A toy robot's hollow arm is made of two shells. This one faces the torso and carries the arm on its pivot. Datum: pivot axis at the face toward the torso; x outward, z up, in mm.

- Pivot: a loose 2 mm rod along x. A 3.7 mm coil spring pushes the face outward with 4.4 N, and the rod's flattened end, 3.6 x 0.9, holds it from inside. The arm turns by hand.
- Outer shell: rim at x = 0.3. Depth 17.5 from z = 7 to -24.5, narrowing to 13.5 at z = -29, and on to z = -54. Four tabs, 3 wide, at its edges at z = -3 and -43.
- Claw: 1 thick, leaving the wrist with its near face at x = 3.3. Its tang, 2.5 x 1, comes through at z = -48.
- Printed, no sharp corners.
- 40,000 a year.

The arm needs a bearing face, a lid and an anchor for the claw, and one shallow tray does all three. It is drawn from printed 0.22 mm DC01 and pierced.

The tray's wall goes over the outer shell with 0.2 mm a side and opens by 1 degree toward the rim, so the two shells find each other. It is 3.3 mm high, which brings the rim just level with the claw's near face, and the claw leaves over it without a notch.

The pivot hole is 2.2 mm. The rod's flattened end is 3.6 mm wide and cannot pull through, and the spring clamps the sheet against it. The spring's friction on the face holds the arm up to about 45 degrees from hanging; raised higher, it sinks back.

Four slots of 0.8 x 3.3 mm take the outer shell's tabs. A 2.6 x 1.1 mm slot takes the claw's tang, which is spread on the torso side.

The part in FreeCAD (millimetres):

```python
"""Inner arm shell."""

import math

import FreeCAD as App
import Part
from FreeCAD import Vector

TIN = 0.22
NIP = 0.1  # the slots' outer edges are this much farther apart than the outer shell's sides
TAB_W = 3
SLOT_PLAY = 0.3
RUN_OUT = 2  # the hollow is drawn past the rim by this
ROD_HOLE = 2.2
ARM_TOP, ELBOW_TOP, ELBOW_END, WRIST = 7, -24.5, -29, -54
UPPER_ARM_D = 17.5
FOREARM_D = 13.5
ARM_CORNER = 2
LID_H, LID_R, LID_SLOT_W = 3.3, 0.5, 0.8
LID_PLAY = 0.2
LID_DRAFT = 1
ARM_TABS = ((UPPER_ARM_D, -3), (FOREARM_D, -43))  # the arm's depth there, and the height
CLAW_T = 1
CLAW_TANG_Z = -48
TANG_W = 2.5
TANG_PLAY = 0.1
SIGNS = (-1, 1)


def edges_at(part, x):
    """The edges that lie wholly in the plane at that x."""
    return [e for e in part.Edges if all(abs(v.Point.x - x) < 1e-4 for v in e.Vertexes)]


def arm_outline(inset, x):
    upper, lower = UPPER_ARM_D / 2 - inset, FOREARM_D / 2 - inset
    top, bottom = ARM_TOP - inset, WRIST + inset
    slope = math.atan2(upper - lower, ELBOW_TOP - ELBOW_END)
    shift = inset * math.tan(slope / 2)
    hollow, elbow = ELBOW_END + shift, ELBOW_TOP + shift
    r = ARM_CORNER - inset
    m = r * (1 - math.sqrt(0.5))  # from the corner's sides to the middle of its arc

    def line(a, b):
        return Part.LineSegment(Vector(x, *a), Vector(x, *b)).toShape()

    def arc(a, b, c):
        return Part.Arc(Vector(x, *a), Vector(x, *b), Vector(x, *c)).toShape()

    return Part.Wire([
        line((r - lower, bottom), (lower - r, bottom)),
        arc((lower - r, bottom), (lower - m, bottom + m), (lower, bottom + r)),
        line((lower, bottom + r), (lower, hollow)),
        line((lower, hollow), (upper, elbow)),
        line((upper, elbow), (upper, top - r)),
        arc((upper, top - r), (upper - m, top - m), (upper - r, top)),
        line((upper - r, top), (r - upper, top)),
        arc((r - upper, top), (m - upper, top - m), (-upper, top - r)),
        line((-upper, top - r), (-upper, elbow)),
        line((-upper, elbow), (-lower, hollow)),
        line((-lower, hollow), (-lower, bottom + r)),
        arc((-lower, bottom + r), (m - lower, bottom + m), (r - lower, bottom)),
    ])


LID_SLOTS = [(s * (depth + NIP - LID_SLOT_W) / 2, z) for depth, z in ARM_TABS for s in SIGNS]


def lid_form(inset, end):
    """The inner shell's outside or inside; its wall opens toward the rim and goes over the outer shell's."""
    start_inset = inset - TIN - LID_PLAY
    end_inset = start_inset - (end - inset) * math.tan(math.radians(LID_DRAFT))
    form = Part.makeLoft([arm_outline(start_inset, inset), arm_outline(end_inset, end)], True, True)
    return form.makeFillet(LID_R - inset, edges_at(form, inset))


def slot(width, height, y, z):
    """A cutter through the lid, centred at y and z."""
    return Part.makeBox(LID_H, width, height, Vector(0, y - width / 2, z - height / 2))


lid = lid_form(0, LID_H).cut(lid_form(TIN, LID_H + RUN_OUT))
lid = lid.cut(Part.makeCylinder(ROD_HOLE / 2, LID_H, Vector(0, 0, 0), Vector(1, 0, 0)))
for y, z in LID_SLOTS:
    lid = lid.cut(slot(LID_SLOT_W, TAB_W + SLOT_PLAY, y, z))
lid = lid.cut(slot(TANG_W + TANG_PLAY, CLAW_T + TANG_PLAY, 0, CLAW_TANG_Z))

result = lid
Part.show(result)
```
